An indoor drone carries its battery and camera on an upper deck. Design that deck; 300 a year. Datum: deck centre, x forward, y left.

- It rests on M3 standoffs at (±26, ±71) and (±32, ±16).
- Rotor guards of 141 mm outside diameter stand at the same height, centred on (100, 51) and (-100, -51). The lower deck, which shares this outline, meets two more at (100, -51) and (-100, 51).
- The battery, 44 x 106 mm and 272 g, lies across the centre under a hood 50 mm wide. Two 15 mm straps, at y = ±11.5, pass down beside the hood.
- In hard flying the battery and hood press on it with up to 15 N.
- Passages: a 6.35 mm antenna thread at (0, 66), a camera plug of about 6 mm at (34, 0), seven cell-tap tails in a row 15 mm wide at (2, -63), with the GH plug on their lead, and a thermistor lead near (0, -30).
- The tails are sleeved, but must not short on it if a sleeve slips.

The deck only spans between standoffs. 15 N at the middle of a 64 mm span gives 240 N mm, or 10 MPa if only the 36 mm of 2 mm sheet between the grilles carries it. Phenolic laminate is strong enough for that, light, and insulates the cell-tap tails.

It is routed from an 80 x 152 mm outline. Four arcs of 72.5 mm radius waist it, so every guard ring has 2 mm of clearance and the lower deck can use the same outline. The standoff holes stay about 2.5 mm inside the arcs.

Strap slots of 3 x 18 mm start at the hood's sides, so the straps pull straight down. The antenna and camera holes are 6.5 mm, and a 17 x 4.5 mm slot passes the tap tails. Two grilles with 4 mm webs lie at y = ±30. The thermistor sits on the crossing of one, and its lead drops through an opening beside it.

The model, in build123d:

```python
"""Top plate."""

import math
from build123d import *

rotor_x, rotor_y = 100, 51
deck_t = 2
corner_x, corner_y = 26, 71
mid_x, mid_y = 32, 16  # middle standoffs of the upper deck
m3_clear = 3.2
deck_w, deck_l, deck_gap, deck_recess = 80, 152, 2, (40, 4)
grille_y, grille_half, grille_web = 30, 12, 4
video_antenna_y = 66
camera_lead_x, camera_lead_d = 34, 6.5  # passes the lead's plug
tap_at, tap_slot = (2, -63), (17, 4.5)  # socket for the pack's cell taps, and the slot that passes its seven sleeved tails (JST XH) and its lead's plug
ring_od = 141
hood_w = 50
strap_y = 11.5
strap_slot = (3, 18)


def four(x, y):
    """A place in each quarter, in the order of the rotors: front left, front right, rear right, rear left."""
    return [(x, y), (x, -y), (-x, -y), (-x, y)]


def rounded(corners):
    """A face through (x, y, radius) corners."""
    with BuildSketch() as sketch:
        with BuildLine():
            Polyline(*[c[:2] for c in corners], close=True)
        make_face()
        for x, y, radius in corners:
            if radius:
                fillet(sketch.vertices().sort_by_distance((x, y, 0))[0], radius)
    return sketch.sketch


def deck_outline():
    """The waisted outline of the top and belly plates, with their corner holes and two grilles."""
    apex = grille_web / math.sqrt(2)
    opening = rounded([(apex, 0, 1.5), (grille_half, apex - grille_half, 1.5), (grille_half, grille_half - apex, 1.5)])
    recess_w, recess_d = deck_recess
    with BuildSketch() as deck:
        Rectangle(deck_w, deck_l)
        with Locations(*four(rotor_x, rotor_y)):
            Circle(ring_od / 2 + deck_gap, mode=Mode.SUBTRACT)
        fillet(deck.vertices(), 4.5)
        for side in (1, -1):
            y = side * deck_l / 2
            add(rounded([(-recess_w / 2, y, 0), (recess_d - recess_w / 2, y - side * recess_d, 3), (recess_w / 2 - recess_d, y - side * recess_d, 3), (recess_w / 2, y, 0)]), mode=Mode.SUBTRACT)
        fillet([v for v in deck.vertices() if abs(abs(v.X) - recess_w / 2) < 0.01], 3)
        with Locations((0, grille_y), (0, -grille_y)), PolarLocations(0, 4):
            add(opening, mode=Mode.SUBTRACT)
        with Locations(*four(corner_x, corner_y)):
            Circle(m3_clear / 2, mode=Mode.SUBTRACT)
    return deck.sketch


with BuildPart() as plate:
    extrude(deck_outline(), deck_t)
    with BuildSketch():  # slots and holes for straps, antenna and leads
        with Locations(*four(hood_w / 2 + strap_slot[0] / 2, strap_y)):
            RectangleRounded(*strap_slot, 1.4)
        with Locations(*four(mid_x, mid_y)):
            Circle(m3_clear / 2)
        with Locations((0, video_antenna_y)):
            Circle(6.5 / 2)
        with Locations((camera_lead_x, 0)):
            Circle(camera_lead_d / 2)
        with Locations(tap_at):
            RectangleRounded(*tap_slot, 1.4)
    extrude(amount=deck_t, mode=Mode.SUBTRACT)

result = plate.part
```
